The liquid basin high in a spraying robot is emptied through a cock under its skirt. Please design the pipe between them. Everything lies in one upright plane, 141 mm right of centre. Datum: middle of the base at its lower edge; y forward, z up.

The basin's outlet faces down at y = −32: an O-ring socket for 15.9 mm tube, 14 mm deep, that ends at z = 333. It slides on from above after the pipe is fixed. So do the deck and the cabinet floor, through holes at z = 298 to 304. The PVC cock has an equal cement socket facing up at y = 137, ending at z = −19. The pipe comes down to it through a 17.9 mm hole in the chassis plate, which lies at z = −3 to 0.

A wheel guard is in the way: its top is at z = 82.2 from y = −57 to 57, and it slopes to z = 0 near y = 104. A clip can hold the pipe on it at y = 40. The liquid is weakly chlorinated, with about 0.4 m of head. 200 a year.

PVC stands the chlorine and cements straight to the cock. The sockets fix the outside at 15.9 mm. With a wall of 1.24 mm the bore is 13.4 mm, and 0.4 m of head is only 0.04 bar.

The pipe drops at y = −32, runs forward on the guard's top, where the clip holds it, and drops again at y = 137. Two bends in one plane do this with no joint between basin and cock, so nothing can leak over the electrics. Both have a radius of 32 mm, twice the diameter, so one former serves.

The upper leg stays straight for about 211 mm. Deck, cabinet floor and basin outlet can therefore all slide down over it. A square top end would meet the outlet's O-ring at the full 15.9 mm, and its edge could cut the ring. This end therefore has a chamfer outside, 0.6 mm deep and 2 mm long. It enters the ring at 14.7 mm, keeps 0.64 mm of wall at the tip, and leaves 12 mm of full diameter in the socket.

The run on the guard is level, with 105 mm straight between the bends. It will keep a little liquid after draining, which I accept for the simple shape. The cut tube is about 494 mm long.

CAD program (FreeCAD, mm):

```python
"""Drain pipe. From the basin to the cock.

Drawn at x = 0; in the robot this plane lies 141 mm right of the base's middle. y and z are the base's.
"""

import FreeCAD as App
import Part
from FreeCAD import Vector

SKIN = 1.21
ROTO = 4  # wall of the rotational mouldings


def pair(x, y, at=(0, 0)):
    return [(at[0] + x, at[1] + y), (at[0] - x, at[1] + y)]


BASE_H = 300
GUARD_H = 81
CAB_Y = -32
FLOOR_DRAINS = pair(141, 0)
BASIN_Z = ROTO + SKIN
DRAIN_AT = (0, 38)
PIPE_STOP = 10
DOWN_D = 15.875
DOWN_WALL = 1.24
DOWN_R = 32
DOWN_Y = 137
DOWN_END = -19
LEAD_IN = (0.6, 2)  # depth and length of the top end's chamfer, which spares the outlet's O-ring
DOWN_START = CAB_Y + FLOOR_DRAINS[0][1]
DOWN_RUN = GUARD_H + SKIN + DOWN_D / 2
DRAIN_TOP = BASE_H + BASIN_Z + DRAIN_AT[1] - PIPE_STOP

X = Vector(1, 0, 0)
Y = Vector(0, 1, 0)
Z = Vector(0, 0, 1)


def leg(r, start, end):
    run = end - start
    return Part.makeCylinder(r, run.Length, start, run)


def bend(r, start, normal, centre, axis):
    disc = Part.Face(Part.Wire(Part.makeCircle(r, start, normal)))
    return disc.revolve(centre, axis, 90)


def rod(r, top):
    """Solid round bar along the pipe's way, from height top down to the cock."""
    a = Vector(0, DOWN_START, DOWN_RUN + DOWN_R)
    b = Vector(0, DOWN_START + DOWN_R, DOWN_RUN)
    c = Vector(0, DOWN_Y - DOWN_R, DOWN_RUN)
    d = Vector(0, DOWN_Y, DOWN_RUN - DOWN_R)
    return leg(r, Vector(0, DOWN_START, top), a).multiFuse([
        bend(r, a, Z, a + Y * DOWN_R, X),
        leg(r, b, c),
        bend(r, c, Y, c - Z * DOWN_R, -X),
        leg(r, d, Vector(0, DOWN_Y, DOWN_END)),
    ])


# the outer edge only
lead_in_z = DRAIN_TOP - LEAD_IN[1]
lead_in = Part.makeCone(DOWN_D / 2, DOWN_D / 2 - LEAD_IN[0], LEAD_IN[1], Vector(0, DOWN_START, lead_in_z))

outside = rod(DOWN_D / 2, lead_in_z).fuse(lead_in).removeSplitter()
bore = rod(DOWN_D / 2 - DOWN_WALL, DRAIN_TOP).removeSplitter()

result = outside.cut(bore).removeSplitter()
Part.show(result)
```
